For a cupcake-shaped pot we need the piece that holds 5 ml of lip balm, poured at 70 °C, within 5 mm of its rim and open at least 20 mm for a finger. Heights are from the plane where the lid lands on it. The lid's bore is 28.2 mm, with a single right-hand ridge of 2.5 mm pitch, one turn long, 27.0 mm across its crest, 1.25 mm wide at the root and 0.45 mm at the crest, and centred from 0.8 to 3.3 mm up. A 2 mm foam seal in the lid starts 4.65 mm up and wants a squeeze of 25 to 40%. A drip on the lid sweeps round outside at 36.8 mm diameter, down to -3.7 mm. Below, a PP cup ends at -1.2 mm in a lip 32.8 mm across and 1.5 mm high, with room inside 27 mm across down to -13 mm. It must stay on the cup under 0.5 N m and 30 N. Yearly need: 200,000.

PP stands the oils and the pouring heat, and welds to the PP cup. The well is 24.2 mm across and 15 mm deep, so 5 ml lies 3 mm below the rim. Its 5 mm corner radius lets a finger empty it.

The neck's thread is 27.8 mm across, which leaves 0.2 mm of play in the lid's bore and 0.4 mm of overlap a side with its ridge. The rim stands 5.3 mm up and squeezes the foam by 0.65 mm, a third.

The band round the cup's lip is 36 mm across and clears the drip by at least 0.35 mm. In its bore, a step 0.25 mm tight a side and 1.2 mm high melts in ultrasonic welding; a wider lead-in below centres the lip. Well, neck and deck are injection moulded about 1.2 mm thick. Two split jaws form thread and band and leave a fine seam there, while the core forms the sealing rim without one.

The part in FreeCAD (millimetres):

```python
"""Inner pot. z = 0 is the cup's foot; the lid lands at z = 20."""

import FreeCAD as App
import Part
from FreeCAD import Vector
from math import radians, sin, tan

DRAFT = tan(radians(1))
CORNER = 0.3  # small radii inside the mouldings
CUP_H = 20
BAND_R, BAND_LOW_R, BAND_H, BAND_ROUND = 18, 17.6, 3.7, 0.4
BAND_Z = CUP_H - BAND_H
JAWS_AT, JAW_LINE_W, JAW_LINE_H = -40, 0.15, 0.05  # the seam that the mould's jaws leave across the band
LIP_R = 16.4
FIT = 0.1
SHEAR, WELD_H = 0.25, 1.2  # the step in the bore, drawn as moulded, that melts as the lip goes home
POT_WALL, NECK_R, NECK_H = 1.2, 13.3, 5.3
WELL_DEPTH = 15
WELL_ROUND = 5
DECK_Z = CUP_H - POT_WALL
RIM_Z = CUP_H + NECK_H
WELL_R, WELL_Z = NECK_R - POT_WALL, RIM_Z - WELL_DEPTH
PITCH, THREAD_DEPTH, THREAD_PLAY = 2.5, 0.6, 0.2
RIDGE_ROOT, RIDGE_CREST, ROOTED = 1.25, 0.45, 0.25
THREAD_SPAN, RUN_OUT, THREAD_Z = 360, 15, 0.8
FLANK = (RIDGE_ROOT - RIDGE_CREST) / 2 / THREAD_DEPTH
RIDGE_STEP = (RIDGE_ROOT + RIDGE_CREST) / 2 - FLANK * THREAD_PLAY  # the flanks bear on each other


def round_corners(points, rounds):
    """Round the vertices of a section at the given radii and heights."""
    corners = [Vector(r, 0, z) for r, z in points]
    edges, start = [], corners[0]
    for point, before, corner, after in zip(points[1:], corners, corners[1:], corners[2:]):
        radius = rounds.get(point)
        if radius is None:
            edges.append(Part.LineSegment(start, corner).toShape())
            start = corner
            continue
        back, ahead = (before - corner).normalize(), (after - corner).normalize()
        half = back.getAngle(ahead) / 2
        arc_start = corner + back * (radius / tan(half))
        arc_end = corner + ahead * (radius / tan(half))
        arc_middle = corner + (back + ahead).normalize() * (radius / sin(half) - radius)
        edges.append(Part.LineSegment(start, arc_start).toShape())
        edges.append(Part.Arc(arc_start, arc_middle, arc_end).toShape())
        start = arc_end
    edges.append(Part.LineSegment(start, corners[-1]).toShape())
    return Part.Face(Part.Wire(edges))


def thread_ridge(root_r, way, z):
    """One turn of thread with a ramp at each end; way is 1 on a neck and -1 in a bore."""
    def section(angle, depth=THREAD_DEPTH):
        foot, crest, h = root_r - way * ROOTED, root_r + way * depth, z + PITCH * angle / 360
        half = RIDGE_CREST / 2 + (depth + ROOTED) * FLANK
        points = [(foot, h - half), (crest, h - RIDGE_CREST / 2), (crest, h + RIDGE_CREST / 2), (foot, h + half)]
        wire = Part.makePolygon([Vector(r, 0, height) for r, height in points + points[:1]])
        return wire.rotated(Vector(0, 0, 0), Vector(0, 0, 1), angle)

    path = Part.makeHelix(PITCH, PITCH * THREAD_SPAN / 360, root_r)
    path.translate(Vector(0, 0, z))
    ridge = Part.Wire(path).makePipeShell([section(0)], True, True)
    for end, tip in ((0, -RUN_OUT), (THREAD_SPAN, THREAD_SPAN + RUN_OUT)):
        ramp = Part.makeLoft([section(end), section(tip, -ROOTED / 2)], True, True)
        ridge = ridge.fuse(ramp)
    return ridge


# The band is one with the deck, the threaded neck and the well, which lie under the lid
floor = (WELL_R - WELL_DEPTH * DRAFT, WELL_Z)
base = (floor[0] + POT_WALL - POT_WALL * DRAFT, WELL_Z - POT_WALL)
under_deck = (NECK_R - (RIM_Z - DECK_Z) * DRAFT, DECK_Z)
step_r, step_z, mouth = LIP_R - SHEAR, DECK_Z - WELD_H, (LIP_R + FIT + BAND_H * DRAFT, BAND_Z)
band = [(BAND_LOW_R, BAND_Z), (BAND_R, CUP_H)]
section = round_corners([
    (0, base[1]), base, under_deck, (step_r, DECK_Z), (step_r, step_z), (LIP_R + FIT, step_z - CORNER), mouth,
    *band, (NECK_R, CUP_H), (NECK_R, RIM_Z), (WELL_R, RIM_Z), floor, (0, WELL_Z), (0, base[1]),
], {
    floor: WELL_ROUND,
    base: WELL_ROUND + POT_WALL,
    band[0]: BAND_ROUND, band[1]: BAND_ROUND,
    (NECK_R, RIM_Z): CORNER, (WELL_R, RIM_Z): CORNER, (NECK_R, CUP_H): CORNER, under_deck: CORNER,
    (step_r, DECK_Z): CORNER, mouth: CORNER,
})
pot = section.revolve(Vector(0, 0, 0), Vector(0, 0, 1), 360)

# The jaws' seam, on both sides of the band
seam_band = [(r + JAW_LINE_H, z) for r, z in band]
seam_section = round_corners([
    (mouth[0] + CORNER, BAND_Z), *seam_band, (mouth[0] + CORNER, CUP_H), (mouth[0] + CORNER, BAND_Z),
], {point: BAND_ROUND for point in seam_band})
seam_section.translate(Vector(0, -JAW_LINE_W / 2, 0))
seam = seam_section.extrude(Vector(0, JAW_LINE_W, 0))
pot = pot.fuse(seam).fuse(seam.mirror(Vector(0, 0, 0), Vector(1, 0, 0))).removeSplitter()

thread = thread_ridge(NECK_R, 1, CUP_H + THREAD_Z + RIDGE_STEP)
result = pot.fuse(thread.rotated(Vector(0, 0, 0), Vector(0, 0, 1), -JAWS_AT))
Part.show(result)
```
